This crank links a fixed seat to the carrier of an orbital shaker. Four of them keep the carrier from twisting while the motor's eccentric drives it round a 3 mm circle at up to 1500 rpm. All throws must be 1.5 mm and agree within 0.025 mm, or the carrier binds.

Take z = 0 at the top face of the seat's upper bearing.

- Seat: a 696 bearing (bore 6, width 5), a 10 mm sleeve and a 686 bearing (bore 6, width 5) hang below z = 0, in that order.
- Carrier: another 696, its lower face at z = 18.1.
- The 696's inner ring is 8.9 mm across at the face.
- Below the carrier, two screw heads 7.6 mm across and 2.2 mm high sit 10.6 mm either side of the upper bearing's axis.
- Each stack of inner rings must be clamped to the crank, and the crank held still meanwhile.

Loads are 18 N of thrust and about 5 N sideways at the carrier. Quantity: 6,000 a year.

Equal throws matter more than strength. The side load bends the lower journal with 5 x 23.1 = 116 N·mm, only 5.5 MPa on a 6 mm section. So free-cutting steel will do, turned with the second end in an offset fixture. A whole lot is cut in one setting, which keeps the throws alike. The finish is blackened.

- **Journals, 5.99 mm.** The bearings slip on. The journals are 19.6 and 4.6 mm long, 0.4 mm shorter than their stacks, so the end screws clamp the rings and not the crank's ends. Each end has an M4 thread 7.5 mm deep.
- **Steps, 7.6 mm across and 4 mm high.** They touch the inner rings only. The upper one also keeps the body below the carrier's screw heads. The body swings out to 7.1 mm from the upper axis, and the heads begin at 6.8 mm.
- **Body, 11.11 mm.** It covers both steps, whose edges lie up to 5.3 mm from the lower axis.
- **Cross hole, 4 mm.** A pin through it holds the crank while the screws are tightened.

The part in CadQuery (millimetres):

```python
"""Idler crank. Shoulder to shoulder from z = 0; the upper journal lies one throw off the lower."""

import cadquery as cq

FOOT_H = 14
BASE_T = 3.04
DECK = FOOT_H + BASE_T
THROW = 1.5
IDLER_BEARING = (6, 15, 5)
TAIL_BEARING = (6, 13, 5)
SLEEVE_H = 10
SLIP = 0.01
SEAT_H = 26
CRANK_D, CRANK_STEP_D, CRANK_STEP_H, JOURNAL_D, JOURNAL_L = 11.11, 7.6, 4, IDLER_BEARING[0] - SLIP, 4.6
CRANK_THREAD, CRANK_DRILL, TOMMY_HOLE = 7.5, 9.5, 4
CARRIER_T = 6.35
POST_H = 22
PLATFORM_Z = 89.5
CARRIER_Z = PLATFORM_Z - POST_H - CARRIER_T
CRANK_L = CARRIER_Z - DECK - SEAT_H
TAIL_DROP = SLEEVE_H + TAIL_BEARING[2]
TAIL_JOURNAL_L = JOURNAL_L + TAIL_DROP

crank = cq.Workplane("XY", origin=(0, 0, CRANK_STEP_H)).circle(CRANK_D / 2).extrude(CRANK_L - 2 * CRANK_STEP_H)

for y, z, out, tip, length in ((0, 0, -1, "<Z", TAIL_JOURNAL_L), (THROW, CRANK_L, 1, ">Z", JOURNAL_L)):
    end = cq.Workplane("XY", origin=(0, y, z))
    step = end.circle(CRANK_STEP_D / 2).extrude(-out * CRANK_STEP_H)
    journal = end.circle(JOURNAL_D / 2).extrude(out * length).faces(tip).edges().chamfer(0.3)
    bore = (
        cq.Workplane(cq.Plane(origin=(0, y, z + out * length), xDir=(1, 0, 0), normal=(0, -out, 0)))
        .polyline([(0, 0), (0, -CRANK_DRILL - 1), (1.65, -CRANK_DRILL), (1.65, -CRANK_THREAD), (2, -CRANK_THREAD), (2, 0)])
        .close()
        .revolve(360, (0, 0, 0), (0, 1, 0))
    )
    crank = crank.union(step).union(journal).cut(bore)

# a pin through here holds the crank while its screws are tightened
tommy_hole = cq.Workplane("YZ", origin=(0, 0, CRANK_L / 2)).circle(TOMMY_HOLE / 2).extrude(CRANK_D, both=True)

result = crank.cut(tommy_hole)
```
